An operator's console stands out sideways from a post on a test machine, and this part joins the two. The upright axis of the post's flat cap is x 0, y 0. The cap reaches from x −36.5 to 36.5 and y −24.5 to 24.5, with M6 threads at x ±26, y 0. Cables rise through a 22 mm bush on the axis. The machine's side is at x −39.5. The console is a flat tray, 482 × 232, centred at x 229.5, y 69; it has M5 threads in its underside at x 70.5 and 210.5, y −17 and 43. A channel 9 deep in that underside, from x −7 to 33 and y −13 to 158, takes the cables and the 6 mm high head of the M6 screw at x 26. The console weighs about 5 kg, and an operator may lean on any part of it with 100 N. 30 a year; it shows, so it should look thin.

A flat plate between cap and tray is the thinnest joint, and it needs no welding. I laser cut it from 8 mm S235, drill it in a jig and powder coat it.

The worst load is 100 N at the tray's far edge, 434 mm beyond the cap. With the weight of console and plate that makes about 54 N m. Over the plate's full width of 110 the stress is 46 MPa. If only the 49 mm over the cap carried it, the stress would be about 104 MPa, still less than half the yield.

The plate runs from x −37.5, 2 mm off the machine, to 241.5, past the outer tray screws. It is wider than the cap because the tray's screws lie 60 apart and off to one side. A 22 mm hole on the axis takes the cable bush.

The model, in build123d:

```python
"""Console arm, in the machine's x and y: the post's axis is at x 489.5, y 157. z = 0 is the plate's underside."""

from functools import cache
from build123d import *

def grid(us, vs):
    return [(u, v) for u in us for v in vs]


def moved(points, du=0, dv=0):
    return [(u + du, v + dv) for u, v in points]


CLEAR = {2.5: 2.9, 3: 3.4, 4: 4.5, 5: 5.5, 6: 6.6, 8: 9, 10: 11}
PROBER_W = 900
SIDE_POST_YS = (157, 1022)
SIDE_POST_W = 60
WASHER_T = 2.5
SIDE_POST_X = PROBER_W / 2 + WASHER_T + SIDE_POST_W / 2
POST_CAP_T = 8
POST_CAP_X = 7
POST_CAP_SCREWS = grid((-26, 26), (0,))
POST_BORE = 22
CONSOLE_ARM_X, CONSOLE_ARM_Y, CONSOLE_ARM_SCREWS = (452, 731), (115, 225), grid((560, 700), (140, 200))
CUT = Mode.SUBTRACT
WAYS = {"+X": (1, 0, 0), "-X": (-1, 0, 0), "+Y": (0, 1, 0), "-Y": (0, -1, 0), "+Z": (0, 0, 1), "-Z": (0, 0, -1)}
CENTRE = [(0, 0)]


def spot(face, level, point):
    """A point of a face: (y, z) on an X face, (x, z) on a Y face, (x, y) on a Z face."""
    u, v = point
    return {"X": (level, u, v), "Y": (u, level, v), "Z": (u, v, level)}[face[-1]]


def on(face, level, points=CENTRE, frame=Location()):
    """Places on a face, each with its z pointing out of it."""
    across = (0, 1, 0) if face[1] == "X" else (1, 0, 0)
    return [frame * Plane(spot(face, level, p), across, WAYS[face]).location for p in points]


def plane(axis, level):
    """The sketch plane across an axis, with coordinates as in spot(), and the sign of its normal."""
    return {"X": (Plane.YZ.offset(level), 1), "Y": (Plane.XZ.offset(-level), -1), "Z": (Plane.XY.offset(level), 1)}[axis]


def prism(axis, span, sketch, mode=Mode.ADD):
    """Extrudes a sketch along an axis, from span[0] to span[1]."""
    extrude(plane(axis, min(span))[0] * sketch, abs(span[1] - span[0]), dir=WAYS["+" + axis], mode=mode)


def rounded(us, vs, radius):
    """Sketch of a rectangle with round corners."""
    with BuildSketch() as sketch:
        with Locations((sum(us) / 2, sum(vs) / 2)):
            RectangleRounded(abs(us[1] - us[0]), abs(vs[1] - vs[0]), radius)
    return sketch.sketch


def drill(face, level, points, d, depth):
    with Locations(*on(face, level, points)):
        Cylinder(d / 2, depth, align=(Align.CENTER, Align.CENTER, Align.MAX), mode=CUT)


CONSOLE_POST = (SIDE_POST_X + POST_CAP_X, SIDE_POST_YS[0])


@cache
def make_console_arm():
    with BuildPart() as part:
        prism("Z", (0, POST_CAP_T), rounded(CONSOLE_ARM_X, CONSOLE_ARM_Y, 5))
        drill("+Z", POST_CAP_T, moved(POST_CAP_SCREWS, *CONSOLE_POST), CLEAR[6], POST_CAP_T)
        drill("+Z", POST_CAP_T, [CONSOLE_POST], POST_BORE, POST_CAP_T)
        drill("+Z", POST_CAP_T, CONSOLE_ARM_SCREWS, CLEAR[5], POST_CAP_T)
    return part.part


result = make_console_arm()
```
